Background: a lid latch grips a stud with three Ø2.5 balls. A sliding cage carries the balls and joins them to the pull knob. Heights are from the ledge on which it rests; it lifts 2 mm.

- Housing: Ø7.1 guide up to 2.4, a 45° cone opening to Ø10.1 at 3.9, then straight.
- Balls: centres at radius 2.75, height 3.4 at rest. They move out to radius 3.5 and must return. With no stud present they mustn't drop inward.
- Stud: Ø4.5, reaching 6.9 up with the lid on; its last 1.6 mm narrows to Ø3.
- Spring: Ø5 inside, Ø6.2 outside, pressing down at 7.1 with 4 to 8 N.
- Neck: stop face at 9.1 with a Ø6.4 bore; Ø5 hole from 13.6 to 14.4.
- Knob: Ø4.4 hole, from 14.6 to 18.2.
- 80 N pull. Autoclaved, often dry. 1,000 a year.

One turned piece does it all, so the knob's pull reaches the balls without a joint below the knob. It is stainless 303, with a PTFE film in its holes, because dry balls would stick there.

The Ø7 nose slides in the guide. Its socket is Ø4.6 and 6.4 mm deep plus the drill's point, which takes the stud's narrowed tip.

The ball holes are Ø2.6 and slope 10° downward to the outside, so the spring's push also drives the balls inward. They aren't drilled through at full size: the drill's point leaves lips that stop a ball 0.1 mm inside its resting place. Above them a Ø8.5 collar roofs the balls over their whole travel. Its top seats the spring and, after 2 mm, meets the neck.

The stem is Ø4.8, clear of spring and neck. It steps down to a Ø4.43 knurled peg for the knob's hole, and ends in a low dome.

CAD program (CadQuery, mm):

```python
"""Ball cage; z = 0 lies 8.2 mm above the ledge on which the cage rests."""

from math import radians, tan
import cadquery as cq

BREAK = 0.3
DRILL_POINT = 118
KNOB_TOP = 10
KNOB_FOOT = 6.4
DOME_D, DOME_RISE = 4.4, 1.2
BUSH_L = 9
BUSH_LEDGE = 0.8
CAGE_D = 7
CAGE_TOP = -1.1
STEM_D = 4.8
SOCKET_D = 4.6
SOCKET_DEPTH = 6.4
SOCKET_LEAD = 0.6
CAGE_COLLAR_D = 8.5  # roofs the balls over their whole travel
LATCH_PRESS = 0.03
BALLS = 3
BALL_D = 2.5
BALL_Z = -4.8
BALL_HOLE = 2.6
BALL_SLANT = 10
BALL_HOLE_TIP = 1.4
BALL_REST = 2.75
CAGE_FOOT = BUSH_LEDGE - BUSH_L


def slope(angle):
    return tan(radians(angle))


def drill_tip(d):
    return d / 2 / slope(DRILL_POINT / 2)


def drilled(d, depth):
    """The room that a drill leaves, from z = 0 upward."""
    return (
        cq.Workplane("XZ")
        .polyline([(0, 0), (d / 2, 0), (d / 2, depth), (0, depth + drill_tip(d))])
        .close()
        .revolve(360, (0, 0, 0), (0, 1, 0))
    )


PEG_R, DOME_TOP = (DOME_D + LATCH_PRESS) / 2, KNOB_TOP + DOME_RISE
DOME_R = (PEG_R ** 2 + DOME_RISE ** 2) / (2 * DOME_RISE)
CAGE_NOSE = [(CAGE_D / 2 - BREAK / 2, CAGE_FOOT), (CAGE_D / 2, CAGE_FOOT + BREAK / 2), (CAGE_D / 2, BALL_Z),
             (CAGE_COLLAR_D / 2, BALL_Z + (CAGE_COLLAR_D - CAGE_D) / 2)]
CAGE_OUTSIDE = [(CAGE_COLLAR_D / 2, CAGE_TOP), (STEM_D / 2, CAGE_TOP), (STEM_D / 2, KNOB_FOOT), (PEG_R, KNOB_FOOT), (PEG_R, KNOB_TOP)]
BALL_HOLE_DEPTH = BALL_D + BALL_HOLE_TIP - drill_tip(BALL_HOLE)  # the drill's point leaves lips that keep a ball from falling into the socket

socket = drilled(SOCKET_D, SOCKET_DEPTH).translate((0, 0, CAGE_FOOT))
ball_hole = (
    drilled(BALL_HOLE, BALL_HOLE_DEPTH)
    .rotate((0, 0, 0), (0, 1, 0), -90)
    .translate((BALL_D, 0, 0))
    .rotate((0, 0, 0), (0, 1, 0), BALL_SLANT)
    .translate((BALL_REST, 0, BALL_Z))
)

cage = (
    cq.Workplane("XZ")
    .moveTo(0, DOME_TOP)
    .radiusArc((PEG_R, KNOB_TOP), DOME_R)
    .polyline([*reversed(CAGE_NOSE + CAGE_OUTSIDE), (0, CAGE_FOOT)])
    .close()
    .revolve(360, (0, 0, 0), (0, 1, 0))
    .cut(socket)
)
cage = cage.faces("<Z").edges(cq.selectors.RadiusNthSelector(0)).chamfer(SOCKET_LEAD)
for k in range(BALLS):
    cage = cage.cut(ball_hole.rotate((0, 0, 0), (0, 0, 1), k * 360 / BALLS))

result = cage
```
